Four lines of a spray gun, 27, 27, 22 and 6 mm thick, slide back and forth over a robot's elbow and hang down behind it. They need a smooth bed on a 5 mm steel shelf, on which they are drawn with about 50 N, and the centres of the three thick ones may not be bent tighter than 90 mm. From the middle of the shelf's rear edge, the shelf runs 277 mm forward and about 60 to each side, with a large window from 82 to 252 mm. On the left, facing forward, a steel cheek runs on behind the shelf, 65 mm from the middle and 12 mm or more below the shelf's top; the bed must clear it. Its 5.5 mm holes lie 10 and 54 mm forward, 46 to each side. A guide's two legs stand 32 mm forward, 50 to each side, each with an M8 nut 4 mm thick lying on the shelf. The booth gets warm and dusty; 200 a year.

The bed must slide well and never cut a hose, so it is 6 mm acetal sheet, cut by laser, with its tail bent hot over a form. The tail curves down through 45° on an inside radius of 80 mm. A 27 mm cable then bends at about 80 + 6 + 14 = 100 mm. With 50 N at its tip, some 60 mm out, the tail sees 3 N m over 768 mm³, about 4 MPa.

The chute is 128 mm wide, which clears the cheek by 1 mm. Two 16 mm holes let the guide's nuts sit below the sliding face, with 6 mm of sheet outside them. The upper edges are milled to a 4 mm radius while the sheet is still flat, along the front and along both sides to the tail's tip. A radius cut only at the height of the flat part would run out about 26 mm behind the shelf, and from there to the tip the tail's upper side edges would be square, where lines that swing aside can chafe.

Four countersunk M5 screws hold it, all near the rear. The front is free to grow, about 1 mm for 40 K, where screws at both ends would make the sheet bulge.

CAD program (FreeCAD, mm):

```python
"""Hose chute."""

import math
import FreeCAD as App
import Part
from FreeCAD import Vector

CLEAR = {2: 2.4, 3: 3.4, 4: 4.5, 5: 5.5, 6: 6.6, 8: 9, 10: 11, 12: 14, 16: 18}  # ISO 273


def corners(x, y):
    return [(x, y), (-x, y), (-x, -y), (x, -y)]


SUNK_HEAD = (11.2, 3.1)  # ISO 10642 M5: diameter, height
SUPPORT_FROM = 3
SUPPORT_TAIL = 280
CHUTE_T = 6
CHUTE_W = 128
CHUTE_L = SUPPORT_TAIL - SUPPORT_FROM
CHUTE_R, CHUTE_WRAP = 80, 45  # its tail curves down beside the cheek: inside radius, degrees
CHUTE_CORNER, CHUTE_EDGE, CHUTE_BREAK = 8, 4, 1.5  # radii of the front corners and of the upper edges, which run on to the tail's tip; what comes off that tip
CHUTE_END = (CHUTE_R + CHUTE_T) * math.sin(math.radians(CHUTE_WRAP)) - CHUTE_BREAK
GUIDE_AT = -32
GUIDE_SPAN = 100
CHUTE_POCKETS = [(GUIDE_AT, s * GUIDE_SPAN / 2) for s in (-1, 1)]  # the guide's thin nuts lie in these, below the sliding face
POCKET_D = 16
CHUTE_SCREWS = [(GUIDE_AT + x, y) for x, y in corners(22, 46)]


def drill(x, y, d):
    """A hole right through the flat."""
    return Part.makeCylinder(d / 2, CHUTE_T + 2, Vector(x, y, -1))


def countersink(x, y, d):
    """The cone for a sunk head, below the sliding face."""
    deep = (SUNK_HEAD[0] - d) / 2
    return Part.makeCone(d / 2, SUNK_HEAD[0] / 2, deep, Vector(x, y, CHUTE_T - deep))


def tail_section():
    """The section across the chute at x = 0, with its upper corners rounded."""
    w, t, r = CHUTE_W / 2, CHUTE_T, CHUTE_EDGE
    m = r * (1 - math.sqrt(0.5))  # from the sharp corner to the middle of the arc, along y and z
    a, b, c = Vector(0, -w, 0), Vector(0, w, 0), Vector(0, w, t - r)
    d, e, f = Vector(0, w - r, t), Vector(0, r - w, t), Vector(0, -w, t - r)
    return Part.Face(Part.Wire([
        Part.LineSegment(a, b).toShape(),
        Part.LineSegment(b, c).toShape(),
        Part.Arc(c, Vector(0, w - m, t - m), d).toShape(),
        Part.LineSegment(d, e).toShape(),
        Part.Arc(e, Vector(0, m - w, t - m), f).toShape(),
        Part.LineSegment(f, a).toShape(),
    ]))


flat = Part.makeBox(CHUTE_L, CHUTE_W, CHUTE_T, Vector(-CHUTE_L, -CHUTE_W / 2, 0))
front = [e for e in flat.Edges
         if e.CenterOfMass.x < -CHUTE_L + 0.01 and abs(e.CenterOfMass.y) > 1]
flat = flat.makeFillet(CHUTE_CORNER, front)
upper = [e for e in flat.Edges
         if e.CenterOfMass.z > CHUTE_T - 0.01 and e.CenterOfMass.x < -0.01]
flat = flat.makeFillet(CHUTE_EDGE, upper)

# takes the rounded edges round the tail
tail = tail_section().revolve(Vector(0, 0, -CHUTE_R), Vector(0, 1, 0), CHUTE_WRAP)
tail = tail.cut(Part.makeBox(10, CHUTE_W + 2, CHUTE_R, Vector(CHUTE_END, -CHUTE_W / 2 - 1, -CHUTE_R)))

chute = flat.fuse(tail).removeSplitter()
for x, y in CHUTE_POCKETS:
    chute = chute.cut(drill(x, y, POCKET_D))
for x, y in CHUTE_SCREWS:
    chute = chute.cut(drill(x, y, CLEAR[5])).cut(countersink(x, y, CLEAR[5]))

result = chute
Part.show(result)
```
